- Holds an ultrasonic range sensor on the nose of a blimp, looking straight ahead along the hull's axis.
- Base: a hook-and-loop pad, 30 × 20 mm, on soft film. There the skin's normal points 11.1° away from the axis.
- Sensor: board 30 × 20 mm, 4.3 g, with two holes 24 mm apart for 2.2 × 6.5 mm tapping screws put in from the front.
- Behind the board: a socket with its plug, 9.9 × 4.5 mm and 8 mm deep, in the middle. Two leads of 1.6 mm diameter bend away from it.
- Loads: own weight, and light knocks.
- It has to come off with the sensor.
- One a year.

The sensor must look ahead from a skin that doesn't face ahead, and its plug needs room behind. Two posts on a plate do both. They lean by 11.1°, and their tops are cut square to the axis.

The tops stand 19 mm above the pad at mid-width. After the plate and the plug, about 9.5 mm is left for the leads to bend. The posts are 6 mm thick at 24 mm pitch, so the gap is 18 mm and the 9.9 mm plug goes in easily. Each has a 1.7 mm pilot hole, countersunk at its mouth, for the tapping screw.

The plate is 34 × 20 × 1.5 mm, with 4 mm corners because soft film lies under it. It covers the whole pad.

It is printed in ABS, standing on the plate. The posts lean too little to need support.

The model, in CadQuery:

```python
"""Nose mount. Two leaning posts hold the ranger square to the hull's axis, with room for its plug behind it."""

import math
import cadquery as cq

HULL_ARCS = [(515, 47), (960, 81), (2440, 98), (5460, 114)]  # radius, and the angle of the skin's normal where the arc ends
SENSOR_L = 30
SENSOR_W = 20
SENSOR_PITCH = 24
NOSE_RANGER, NOSE_MOUNT_H, NOSE_MOUNT_T, NOSE_POST = 100, 19, 1.5, (6, 12)  # its station on the left of the nose, ahead of hull and fans

NOSE_SLOPE = NOSE_RANGER / HULL_ARCS[0][0]  # radians
NOSE_SEAT = cq.Plane(
    origin=(0, 0, NOSE_MOUNT_H),
    xDir=(math.cos(NOSE_SLOPE), 0, math.sin(NOSE_SLOPE)),
    normal=(-math.sin(NOSE_SLOPE), 0, math.cos(NOSE_SLOPE)),
)  # on the nose mount: z points straight ahead

posts = (
    cq.Workplane(NOSE_SEAT)
    .rarray(SENSOR_PITCH, 1, 2, 1)
    .rect(*NOSE_POST)
    .extrude(-2 * NOSE_MOUNT_H)
    .cut(cq.Workplane("XY").rect(100, 100).extrude(-2 * NOSE_MOUNT_H))
)

mount = (
    cq.Workplane("XY")
    .center(NOSE_MOUNT_H * math.sin(NOSE_SLOPE), 0)
    .rect(SENSOR_L + 4, SENSOR_W)
    .extrude(NOSE_MOUNT_T)
    .edges("|Z")
    .fillet(4)
    .union(posts)
    .copyWorkplane(cq.Workplane(NOSE_SEAT))
    .rarray(SENSOR_PITCH, 1, 2, 1)
    .cskHole(1.7, 2 * 1.3, 90, 6.5)  # for 2.2 tapping screws
)

result = mount
```
